Students and a robot pass parts around in small trays. Each tray carries one 30 mm cube and, beside it, an identity tag of 30 × 8 × 2 mm. The cube must drop in even when the robot is half a millimetre off, and must stand high enough for gripper fingers to take it by its sides.

The trays lie loose in square nests of 77 mm, with corner radii of 3 to 4.2 mm. The nests are 2, 3 or 5 mm deep, and some of them turn or slide with the tray inside. The 5 mm ones are cut open at the middle of one side. A person must be able to get a fingertip under one edge. Trays get dropped on the floor and slid over aluminium every day. Four belong to each station: 400 a year.

Daily drops and sliding on aluminium call for a tough plastic that wears little, so the tray is acetal. It is milled from both sides.

It is 76 mm square, with 0.5 mm of room all round in the nest, and its 4 mm corner radius clears the nest's corners. At 15 mm high it stands well above the deepest nest.

The cube's pocket is 32 mm square, 1 mm larger on each side, with a 1.5 mm chamfer that guides a misplaced cube in. It is 8 mm deep, so 22 mm of the cube stays free for the fingers. A cutter can't leave sharp corners, so they are drilled out to 7 mm and the cube sits flat.

The pocket lies 9 mm off centre to make room for the tag's own, 34 × 10 × 3 mm. Under the opposite edge is the fingertip's notch, 32 mm wide, 5 deep and 12 high. Of a notch 5.5 mm high only 2.5 mm would show in a 3 mm nest, enough for a fingernail but not for a whole fingertip. At 12 mm, 9 mm shows there, and 3 mm of acetal is left above it to lift by. The notch reaches higher than the floor of the cube's pocket, but 8 mm of acetal stays between the two, and 4.9 mm at the drilled corners.

In the frame of the 3 mm nests, a button screw's head stands 1.65 mm up in front of the notch and would leave only 7.35 mm for the finger. The frame's designer is asked for countersunk M3 screws at the middle of the nests' sides, which keep the 9 mm free.

The model, in FreeCAD:

```python
"""Tray. Its pocket carries one 30 mm workpiece; the small one beside it is for a tag."""

import FreeCAD as App
import Part
from FreeCAD import Vector


def corners(x, y, z=0):
    return [Vector(i * x / 2, j * y / 2, z) for i in (-1, 1) for j in (-1, 1)]


def drill(shape, places, diameter, depth):
    return shape.cut([Part.makeCylinder(diameter / 2, depth, p - Vector(0, 0, depth)) for p in places])


def block(x0, x1, y0, y1, z0, z1, radius=0):
    """A box between coordinates, with its upright corners rounded."""
    box = Part.makeBox(x1 - x0, y1 - y0, z1 - z0, Vector(x0, y0, z0))
    if radius:
        upright = [e for e in box.Edges if e.BoundBox.ZLength > (z1 - z0) / 2]
        box = box.makeFillet(radius, upright)
    return box


def square(x, side, z):
    a, b, c, d = corners(side, side, z)
    return Part.makePolygon([p + Vector(x, 0, 0) for p in (a, c, d, b, a)])


TRAY = 76
TRAY_T = 15
TRAY_NOTCH = (32, 5, 12)  # for a fingertip, under one edge: width, depth, height
POCKET, POCKET_X, POCKET_RELIEF, POCKET_LEAD = (32, 8), -9, 7, 1.5  # a tray's pocket: side, depth; its corners are drilled out and its mouth is chamfered

side, deep = POCKET
tray = block(-TRAY / 2, TRAY / 2, -TRAY / 2, TRAY / 2, 0, TRAY_T, 4)
tray = tray.cut(block(POCKET_X - side / 2, POCKET_X + side / 2, -side / 2, side / 2, TRAY_T - deep, TRAY_T))
lead = Part.makeLoft(
    [square(POCKET_X, side, TRAY_T - POCKET_LEAD), square(POCKET_X, side + 2 * POCKET_LEAD, TRAY_T)],
    True,
    True,
)
tray = tray.cut(lead)
tray = drill(tray, [p + Vector(POCKET_X, 0, 0) for p in corners(side, side, TRAY_T)], POCKET_RELIEF, deep)
tray = tray.cut(block(17, 27, -17, 17, TRAY_T - 3, TRAY_T, 3.2))
tray = tray.cut(block(-TRAY, TRAY_NOTCH[1] - TRAY / 2, -TRAY_NOTCH[0] / 2, TRAY_NOTCH[0] / 2, 0, TRAY_NOTCH[2], 3.2))

result = tray.removeSplitter()
Part.show(result)
```
